- Seals the lid of an electronics bay against rain, salt spray and a garden hose.
- The bay is 300 mm wide and 404 long outside, of 2 mm sheet. Along its sides the sheet turns outward into flat wings, level from 152.5 mm off the middle. At its ends the walls simply stop at the same height. The wings and side walls end 5.5 mm short of the bay's ends. An angle of the same sheet, with legs of 20 mm, is bonded inside each open corner, its top level with the wings.
- The lid is 332 mm wide and in two pieces that meet partway along. A rubber strip fills their joint; its lower flange is 10 mm wide and reaches 0.8 mm below the lids, out to their edges.
- Ten nuts, 7.9 mm across and 2 mm high, stand on the wings 160 mm from the middle. Measured from one end of the bay, they are at 19, 96, 130, 254 and 384 mm. The lid is screwed down until it touches them.
- It stays on the bay when the lid comes off.
- Ten a year.

The nuts stop the lid 2 mm above the bay. Foam 3 mm thick is then squeezed by a third, always the same, however hard somebody turns the screws. Only under the strip in the lids' joint is it squeezed more, to 1.2 mm.

The frame is 332 by 408 mm outside, with an opening of 290 by 390. Its side bands are 21 mm wide, and reach from inside the bay's wall to the lid's edge. The nuts' holes, 8.2 mm across, lie near the outer edge. An unbroken strip of foam stays inside them, so water that creeps in along a screw still meets a seal.

The end bands are 9 mm wide. There the foam rests only on the wall's 2 mm edge, which presses into it.

With foam alone, the four corners would leak. Between each corner's angle and the wing's bend runs a groove up to 4.5 mm deep, from outside into the bay, and the foam reaches only 1 mm down into it. So before the frame is glued on, the groove is filled with polyurethane sealant, level with the wing, over the last 16.5 mm of the wing, which is as far as the angle reaches. Silicone won't do, as the frame's glue doesn't hold on it.

It is cut in one piece, so the bay's rim has no foam joint where the two lids meet. The laser needs no die, which suits ten a year. The foam is closed-cell EPDM: open-cell foam squeezed by a third lets water through, and neoprene or PVC foam gives off hydrogen chloride under the laser. The frame is glued to the bay.

The model, in OpenSCAD:

```openscad
// Front bay gasket. The end of the bay from which the nuts are measured is at y = 36, the bay's middle at x = 0, and the foam's underside at z = 0.

$fn = 96;

BAY_HALF = 150;
FRONT_BAY = [36, 440];
BAY_LID_HALF = 166;
BAY_GASKET_T = 3; // closed-cell EPDM foam
BAY_LID_SCREWS = [for (s = [1, -1], y = [55, 132, 166, 290, 420]) [s * (BAY_LID_HALF - 6), y]];

module rounded_rect(w, h, r) {
    offset(r) square([w - 2 * r, h - 2 * r], center = true);
}

// Glued on when the grooves at the bay's corners are filled with sealant, level with the wings.
module bay_gasket(y0, y1, screws) {
    linear_extrude(BAY_GASKET_T)
        difference() {
            translate([0, (y0 + y1) / 2])
                difference() {
                    rounded_rect(2 * BAY_LID_HALF, y1 - y0 + 4, 3);
                    rounded_rect(2 * BAY_HALF - 10, y1 - y0 - 14, 5);
                }
            for (p = screws)
                translate(p) circle(d = 8.2);
        }
}

bay_gasket(FRONT_BAY[0], FRONT_BAY[1], BAY_LID_SCREWS);
```
